A folding crank turns the screw of a car jack, and this part joins the two. Datum: the shoulder near the screw's end. Beyond it the screw continues for 8 mm as a 12 mm round with two flats, 9.8 mm apart. The part may be welded there.

The crank is 10 mm rod. Its hinge axis crosses the screw's axis at right angles, and the crank swings from lying back along the jack to standing square. On the rod, centred on the screw's axis, is a lug 21 mm long that reaches 7.2 mm from the rod's centre. Jaws squeeze it up from the rod once the rod is in its hinge. It keeps the rod from sliding out and needs 0.5 mm at each end. The lug must clear the screw's end as it swings.

The driver may put 27 N m through the joint. The screw is hardened after joining, so this part sees the furnace too. 200,000 a year, damp storage.

The rod needs a bearing on each side of the screw's axis, so I use a U of 4 mm S355 strip. The cheeks stand 22 mm apart, which gives the lug its 0.5 mm at each end.

The hinge holes are 10.4 mm, 17 mm from the shoulder. The lug swings to within 9.8 mm of it, and the screw ends at 8 mm, so 1.8 mm stays clear.

The base has a 10.0 × 12.2 mm slot that fits over the flats. They carry torque and set the angle, and the 4 mm of screw inside the U leaves room for a weld.

At 27 N m each cheek takes 27,000 / 26 = 1.04 kN. Over 13 mm of height and a 23 mm wide cheek that bends it at about 40 MPa. The cheeks push opposite ways, so they also twist the base, whose mid-thickness is 15 mm below the holes: 1.04 kN × 15 mm = 15.6 N m, which on 23 × 4 mm is about 143 MPa in shear. That asks for a yield of 143 / 0.58, about 250 MPa, after the furnace. S355 quenched and tempered with the screw keeps that, but it mustn't come out dead soft. Blanking, pressing and piercing make it; the 4 mm inside bends equal the thickness, and the cheeks' corners are rounded.

The model, in OpenSCAD:

```openscad
// Clevis.

$fn = 96;

SCREW_D = 12;
FLATS = 9.8;
FLATS_PLAY = 0.2;
CLEVIS_T = 4;
CLEVIS_R = 4;
CLEVIS_HALF = 15;
CLEVIS_W = 23;
CLEVIS_L = 27;
CLEVIS_EYE = 17;
CLEVIS_CORNER = 4;
CLEVIS_HOLE = 10.4;

eps = 0.01;

module rounded_rect(size, r) {
    offset(r = r) offset(delta = -r) square(size, center = true);
}

// The clevis's outside (inset 0) or inside (inset CLEVIS_T), before it is trimmed.
module clevis_form(inset) {
    half = CLEVIS_HALF - inset;
    corner = CLEVIS_R + CLEVIS_T - inset;
    translate([0, 0, inset])
        rotate([90, 0, 0])
            linear_extrude(2 * CLEVIS_W, center = true)
                hull() {
                    for (side = [-1, 1])
                        translate([side * (half - corner), corner]) circle(corner);
                    translate([-half, corner]) square([2 * half, 2 * CLEVIS_L - corner]);
                }
}

module clevis_slot() {
    rounded_rect([FLATS + FLATS_PLAY, SCREW_D + FLATS_PLAY], 3);
}

module trim() {
    rotate([90, 0, 90])
        linear_extrude(2 * CLEVIS_L, center = true)
            rounded_rect([CLEVIS_W, 2 * CLEVIS_L], CLEVIS_CORNER);
}

module slot() {
    translate([0, 0, -eps]) linear_extrude(CLEVIS_L) clevis_slot();
}

module eye() {
    translate([0, 0, CLEVIS_EYE])
        rotate([0, 90, 0])
            cylinder(d = CLEVIS_HOLE, h = 2 * CLEVIS_L, center = true);
}

module clevis() {
    difference() {
        intersection() {
            clevis_form(0);
            trim();
        }
        clevis_form(CLEVIS_T);
        slot();
        eye();
    }
}

clevis();
```
